Front cover of a small suction fan: it closes the fan case and brings in air from a dust box. Datum: fan axis and the case's rim; x across, y up, distances forward.

- Impeller: 40 across, 12,000 rpm, blade edges 0.7 behind the rim, starting at a radius of about 8.
- Case outline: a 49.2 circle centred at y −0.5, an outlet duct from x 0 to 34, y −25.1 to −6.4, and another from x −28 to 0, y 6.4 to 24.1.
- Screws, 2.2 tapping, at (−25.4, 5), (−21.8, −14.2) and (25.4, 5).
- A foam gasket, 5 wide, goes round a 70 x 24 opening from y −16.5 to 7.5. Its rear face is 6.6 forward; the dust box presses it there with about 5 N.

Suction is about 0.5 kPa, and leaks cost cleaning power. The air is filtered but still a little dusty. Yearly volume 60,000.

Air arrives through a wide, low opening and must enter a round eye. So the cover is a plate with a shallow box in front of it, moulded in one piece. ABS is enough for 0.5 kPa and a 5 N gasket load.

The plate is 1.8 thick. It follows the case's outline and widens where the gasket's rim needs it. Its eye is 18 across, just over the blades' inner ends, with a 0.8 chamfer that eases the air in.

A rim 2.2 wide stands 4.8 high on the plate and carries the gasket at 6.6. The ring round the eye is then π × 18 × 4.8 = 271 mm², against the eye's 254. The rim's top passes 0.9 from the eye and shades part of that ring, so the flow needs a test.

The rim lies under the gasket's 5 mm band on all four sides. All three screws are inside it, so the sealing line runs unbroken.

CAD program (OpenSCAD, mm):

```openscad
/* Fan cover. z runs forward from the motor's seat, so the case's rim, the brief's datum, lies at z = 14.7 (FAN_DEPTH).
   OUTLET's heights count from the ground, 33.5 (FAN_Z) below the fan's axis. */

$fn = 96;

DRAFT = 1.0;
SMALL_CLEAR_D = 2.5;
CASE_WALL = 1.6;
OUTLET = [-35, 35, 17, 41];
FAN_Z = 33.5;
FAN_DEPTH = 14.7;
PLENUM = 4.8;
IMPELLER_D = 40;
FAN_EYE = 18;
FAN_SCREWS = [[-25.4, 5], [-21.8, -14.2], [25.4, 5]];
eps = 0.01;

mouth = [OUTLET[0], OUTLET[1], OUTLET[2] - FAN_Z - 1.5, OUTLET[3] - FAN_Z + 2];
top = FAN_DEPTH + 1.8;

// How far a drafted wall moves over that height.
function lean(height, draft = DRAFT) = height * tan(draft);

// A block over the span (x0, x1, y0, y1) with round corners, grown all round by grow0 at z0 and by grow1 at z1.
module rounded_block(span, r, z0, z1, grow0, grow1) {
    hull()
        for (x = [span[0] + r, span[1] - r], y = [span[2] + r, span[3] - r])
            translate([x, y, z0])
                cylinder(h = z1 - z0, r1 = r + grow0, r2 = r + grow1);
}

module holes(places, d, z0, z1) {
    for (p = places)
        translate([p[0], p[1], z0 - eps])
            cylinder(h = z1 - z0 + 2 * eps, d = d);
}

// Chamfers the mouth, at z, of a hole that runs down.
module lead_in(d, z, size = 0.3) {
    translate([0, 0, z - size - 0.1])
        cylinder(h = size + 0.1 + eps, r1 = d / 2 - 0.1, r2 = d / 2 + size + eps);
}

// The fan case's outline. It has two outlets, each for half the impeller, as there is no height for a scroll that carries all the air.
module scroll_plan(grow = 0) {
    r = IMPELLER_D / 2 + 3 + grow;
    middle = -0.5;
    translate([0, middle]) circle(r);
    translate([0, middle - r]) square([34, grow - 8 - (middle - r)]);
    translate([-28, 8 - grow]) square([28, middle + r - (8 - grow)]);
}

difference() {
    union() {
        translate([0, 0, FAN_DEPTH])
            linear_extrude(top - FAN_DEPTH)
                scroll_plan(CASE_WALL);
        hull() {
            rounded_block(mouth, 2, FAN_DEPTH, top, 2.6, 2.6);
            rounded_block(mouth, 2, top, top + PLENUM, 2.6, 2.6 - lean(PLENUM));  // carries the gasket
        }
    }
    // the plenum
    rounded_block(mouth, 2, top, top + PLENUM + eps, 0.4, 0.4 + lean(PLENUM + eps));
    holes([[0, 0]], FAN_EYE, FAN_DEPTH, top);
    lead_in(FAN_EYE, top, 0.8);
    holes(FAN_SCREWS, SMALL_CLEAR_D, FAN_DEPTH, top);
}
```
